At each end of a linear-guide carriage, on both sides of the rail, 6.35 mm balls must leave the rail's groove and turn back into a 6.8 mm return bore. From the rail's middle and the bed, groove and bore lie 14.5 and 25.5 mm out, both 19 mm up. A half-round core, radius 3.4 and 9 mm high, stands between them. The rail is 28 x 25 mm; a 2.2 mm slot at its groove's root reaches in to 8.8 mm. A 1.5 mm square wire comes along this slot, centred at 10 mm, and leaves the outer face at 14.5 mm. The body offers M3 threads 25 mm out, 30 and 12.5 mm up, the upper with 5.5 x 2 mm seats. A seal covers the outer face, held by the upper screws. Sealing strips 1.4 mm thick, 11.25 mm up, reach 20 mm out and end in 1.4 x 1 mm ribs below. Grease enters by an M6 x 0.75 nipple, 33 mm up. Room: 14 mm long, 64 mm wide, 6 to 42 mm up. Yearly: 100,000.

Balls slide through this part, and its shape is intricate, so it is injection moulded in acetal. The mould parts at the inner face, with 0.6 degrees of draft along the rail.

The turn has a 5.5 mm radius and a 6.8 mm passage. A 1.5 mm wide tongue carries its outer wall into the rail's slot, and a ball meets that wall at 16 degrees. The wire's bed runs behind the tongue and cranks outward at 60 degrees.

Spigots of 5.3 mm on the upper screws keep the turn in line with the bore. The lower screws hold the cap alone; their heads sit in 2.4 mm deep recesses under the seal, so the seal can come off first.

A channel 1.6 mm wide and 1 mm deep in the inner face leads grease from the port to both cores. The core's seat is 0.08 mm short and nips it. Slots with grooved floors hook the strips' ribs. The cap is 11.5 mm long and 60 mm wide, cored from outside to walls of about 2 mm.

The part in CadQuery (millimetres):

```python
"""End cap."""

import math
import cadquery as cq

SIDES = (1, -1)
RAIL_W, RAIL_H = 28, 25
RAIL_EDGE = 1
BALL_D = 6.35
RUN_GAP = 1  # between rail and carriage body
BALL_Y, BALL_Z = (RAIL_W + RUN_GAP) / 2, 19
RETURN_D = 6.8  # return passage
TURN_R = 5.5
TURN_Y = BALL_Y + TURN_R
CORNER_R = 0.5
CAP_L, CAP_W, CAP_Z0, CAP_Z1 = 11.5, 60, 7.5, 38.5
CAP_TOP_EDGE, CAP_LOW_EDGE, CAP_GAP, DRAFT = 2, 1, 0.5, 0.6
FLARE = CAP_L * math.tan(math.radians(DRAFT))  # what the draft adds to an opening at the cap's outer end
WALL, FLOOR, BOSS_D, PORT_BOSS = 2, 3, 6.5, 11  # coring behind the end seal
SCOOP_X, TONGUE_X, TONGUE_W = 4.5, 1.2, 1.5  # the scoop's tongue reaches into the rail's slot and meets the balls first
SCREW_HOLE = 3.4
SCREW_Y, SCREW_TOP_Z, SCREW_LOW_Z = 25, 30, 12.5
HEAD_SEAT_D = 7.4
HEAD_SEAT_DEEP = 2.4
SEAT_D = 5.5
SPIGOT_L = 1.5
SPIGOT_PLAY = 0.2
SPIGOT_EDGE = 0.3
SCREWS = [(side * SCREW_Y, z) for z in (SCREW_TOP_Z, SCREW_LOW_Z) for side in SIDES]
UPPER, LOWER = SCREWS[:2], SCREWS[2:]
PORT_Z = 33
PORT_D = 6
PORT_DEEP = 9.5
PORT_BORE = 3
CHANNEL_W, CHANNEL_DEEP, CHANNEL_R = 1.6, 1, 3
GUIDE_R, GUIDE_H, GUIDE_PLAY, GUIDE_TIGHT = 3.4, 9, 0.05, 0.08  # the seat nips the guide's ends until the body shuts it in
WIRE_T = 1.5
WIRE_Y = 10
WIRE_ANGLE = 60
WIRE_R = 3
WIRE_PLAY = 0.05
WIRE_END_PLAY = 0.2
WIRE_KNEE = WIRE_R * math.tan(math.radians(WIRE_ANGLE / 2))
WIRE_X1 = CAP_L - WIRE_KNEE  # corners of the crank, from the body's end
WIRE_X0 = WIRE_X1 - (BALL_Y - WIRE_Y) / math.tan(math.radians(WIRE_ANGLE))
STRIP_Y = 20
STRIP_Z = 11.25
STRIP_T = 1.4
STRIP_PLAY = 0.1
RIB_W = 1.4
RIB_H = 1
STRIP_SLOT = STRIP_T + STRIP_PLAY


def end_outline():
    """Outside of end cap and end seal."""
    half = CAP_W / 2
    return cq.Workplane("YZ").polyline([
        (-half + CAP_LOW_EDGE, CAP_Z0), (half - CAP_LOW_EDGE, CAP_Z0),
        (half, CAP_Z0 + CAP_LOW_EDGE), (half, CAP_Z1 - CAP_TOP_EDGE),
        (half - CAP_TOP_EDGE, CAP_Z1), (-half + CAP_TOP_EDGE, CAP_Z1),
        (-half, CAP_Z1 - CAP_TOP_EDGE), (-half, CAP_Z0 + CAP_LOW_EDGE),
    ]).close()


def rail_opening(gap):
    """Room for the rail, with a nose left in each raceway."""
    side, top, edge = RAIL_W / 2 + gap + FLARE, RAIL_H + gap + FLARE, RAIL_EDGE + gap + FLARE
    opening = (
        cq.Workplane("YZ", origin=(CAP_L, 0, 0))
        .moveTo(-side, 0)
        .lineTo(side, 0)
        .lineTo(side, top - edge)
        .tangentArcPoint((side - edge, top), relative=False)
        .lineTo(edge - side, top)
        .tangentArcPoint((-side, top - edge), relative=False)
        .close()
        .extrude(-2 * CAP_L, taper=DRAFT)
    )
    nose = (
        cq.Workplane("YZ", origin=(0, BALL_Y, BALL_Z))
        .circle(BALL_D / 2 - gap)
        .extrude(CAP_L, taper=DRAFT)
    )
    return opening.cut(nose).cut(nose.mirror("XZ"))


def turn_disc(wall=0):
    """The disc whose rim the balls sweep in a turn, or the wall round it."""
    r = RETURN_D / 2 + wall
    return (
        cq.Workplane("XZ")
        .moveTo(0, -r)
        .lineTo(TURN_R, -r)
        .threePointArc((TURN_R + r, 0), (TURN_R, r))
        .lineTo(0, r)
        .close()
        .revolve(360, (0, 0, 0), (0, 1, 0))
    )


def cap_tracks():
    """All that is sunk into the cap's inner face."""
    # turn, and the seat of its return guide
    turn = turn_disc().translate((0, TURN_Y, BALL_Z))
    seat = cq.Workplane("XY", origin=(0, TURN_Y, BALL_Z)).cylinder(GUIDE_H - GUIDE_TIGHT, GUIDE_R + GUIDE_PLAY)
    # the scoop is cut back on each side of its tongue
    scoop = (
        cq.Workplane("XY", origin=(0, BALL_Y + CAP_GAP - TURN_R, BALL_Z))
        .box(2 * SCOOP_X, TURN_R, BALL_D - CAP_GAP, centered=(True, False, True))
    )
    # grease channel
    half = CHANNEL_W / 2
    channel = (
        cq.Workplane("YZ")
        .moveTo(0, PORT_Z + half)
        .lineTo(TURN_Y - CHANNEL_R, PORT_Z + half)
        .tangentArcPoint((TURN_Y + half, PORT_Z - CHANNEL_R), relative=False)
        .lineTo(TURN_Y + half, BALL_Z)
        .lineTo(TURN_Y - half, BALL_Z)
        .lineTo(TURN_Y - half, PORT_Z - CHANNEL_R)
        .tangentArcPoint((TURN_Y - CHANNEL_R, PORT_Z - half), relative=False)
        .lineTo(0, PORT_Z - half)
        .close()
        .extrude(CHANNEL_DEEP, both=True)
    )
    return turn.union(seat).union(scoop).union(channel).mirror("XZ", union=True)


def scoop_tongue():
    """It lies on the wire, and its face carries the turn's outer wall back to the straight row."""
    return (
        cq.Workplane("XY", origin=(TONGUE_X, WIRE_Y + WIRE_T / 2 + WIRE_PLAY, BALL_Z - TONGUE_W / 2))
        .box(WIRE_X1 - TONGUE_X, BALL_D / 2, TONGUE_W, centered=False)
        .cut(turn_disc().translate((0, TURN_Y, BALL_Z)))
    )


def wire_bed():
    """The wire's slot behind a scoop, open to the rail and to the seal."""
    x0, x1 = WIRE_X0 - WIRE_END_PLAY, WIRE_X1 - WIRE_END_PLAY
    dx = WIRE_KNEE * math.cos(math.radians(WIRE_ANGLE))
    dy = WIRE_KNEE * math.sin(math.radians(WIRE_ANGLE))
    return (
        cq.Workplane("XY", origin=(0, 0, BALL_Z))
        .moveTo(0, 0)
        .lineTo(2 * CAP_L, 0)
        .lineTo(2 * CAP_L, BALL_Y)
        .lineTo(x1 + WIRE_KNEE, BALL_Y)
        .tangentArcPoint((x1 - dx, BALL_Y - dy), relative=False)
        .lineTo(x0 + dx, WIRE_Y + dy)
        .tangentArcPoint((x0 - WIRE_KNEE, WIRE_Y), relative=False)
        .lineTo(0, WIRE_Y)
        .close()
        .offset2D(WIRE_T / 2 + WIRE_PLAY)
        .extrude(WIRE_T / 2 + WIRE_PLAY, both=True)
    )


def cap_coring():
    """One of the two hollows that keep the cap's walls even."""
    inner, outer = RAIL_W / 2 + CAP_GAP + WALL, CAP_W / 2 - WALL
    port, boss = PORT_BOSS / 2, SCREW_Y - BOSS_D / 2
    roof, top = RAIL_H + CAP_GAP + WALL, CAP_Z1 - WALL
    sill, under, over = SCREW_LOW_Z + (HEAD_SEAT_D + WALL) / 2, SCREW_TOP_Z - BOSS_D / 2, SCREW_TOP_Z + BOSS_D / 2
    sole, seat = STRIP_Z + STRIP_SLOT / 2 + WALL, SCREW_Y - (HEAD_SEAT_D + WALL) / 2
    mouth = (
        cq.Sketch()
        .polygon([(port, roof), (inner, roof), (inner, sole), (seat, sole), (seat, sill), (outer, sill),
                  (outer, under), (boss, under), (boss, over), (outer, over), (outer, top), (port, top),
                  (port, roof)])
        .vertices()
        .fillet(WALL / 2)
    )
    return (
        cq.Workplane("YZ", origin=(CAP_L, 0, 0))
        .placeSketch(mouth)
        .extrude(FLOOR - CAP_L, taper=DRAFT)
        .faces("<X")
        .edges()
        .fillet(CORNER_R)
        .cut(turn_disc(WALL).translate((0, TURN_Y, BALL_Z)))
        .cut(
            cq.Workplane("XY", origin=(0, TURN_Y, BALL_Z))
            .box(2 * (GUIDE_R + WALL), 2 * GUIDE_R + WALL, GUIDE_H + 3 * WALL)
        )
    )


pin = SPIGOT_L + CAP_L

# the under seals' slots, and the grooves for their ribs
slots = (
    cq.Workplane("YZ", origin=(CAP_L, 0, STRIP_Z))
    .rect(2 * (STRIP_Y + FLARE) + STRIP_PLAY, STRIP_SLOT + 2 * FLARE)
    .extrude(-2 * CAP_L, taper=DRAFT)
)
grooves = (
    cq.Workplane("YZ", origin=(CAP_L, 0, STRIP_Z - RIB_H))
    .rarray(2 * STRIP_Y - RIB_W, 1, 2, 1)
    .rect(RIB_W + STRIP_PLAY + 2 * FLARE, STRIP_SLOT + 2 * FLARE)
    .extrude(-2 * CAP_L, taper=DRAFT)
)
spigots = (
    cq.Workplane("YZ")
    .pushPoints(UPPER)
    .circle((SEAT_D - SPIGOT_PLAY) / 2)
    .extrude(-SPIGOT_L)
)

cap = (
    end_outline()
    .extrude(CAP_L, taper=DRAFT)
    .cut(rail_opening(CAP_GAP))
    .cut(slots)
    .cut(grooves)
    .union(spigots)
    .faces("<X")
    .edges()
    .chamfer(SPIGOT_EDGE)
    .cut(cap_tracks())
    .union(scoop_tongue().mirror("XZ", union=True))
    .cut(wire_bed().mirror("XZ", union=True))
    .cut(cap_coring().mirror("XZ", union=True))
)

cap = (
    cap.copyWorkplane(cq.Workplane("YZ", origin=(CAP_L, 0, 0)))
    .pushPoints(LOWER)
    .hole(HEAD_SEAT_D, HEAD_SEAT_DEEP)
)
for y, z in SCREWS:
    screw_hole = cq.Solid.makeCone(
        SCREW_HOLE / 2, SCREW_HOLE / 2 + pin * math.tan(math.radians(DRAFT)), pin,
        cq.Vector(-SPIGOT_L, y, z), cq.Vector(1, 0, 0),
    )
    cap = cap.cut(cq.Workplane(obj=screw_hole))
cap = (
    cap.copyWorkplane(cq.Workplane("YZ", origin=(CAP_L, 0, 0)))
    .pushPoints([(0, PORT_Z)])
    .cboreHole(PORT_BORE, PORT_D, PORT_DEEP)
)

result = cap
```
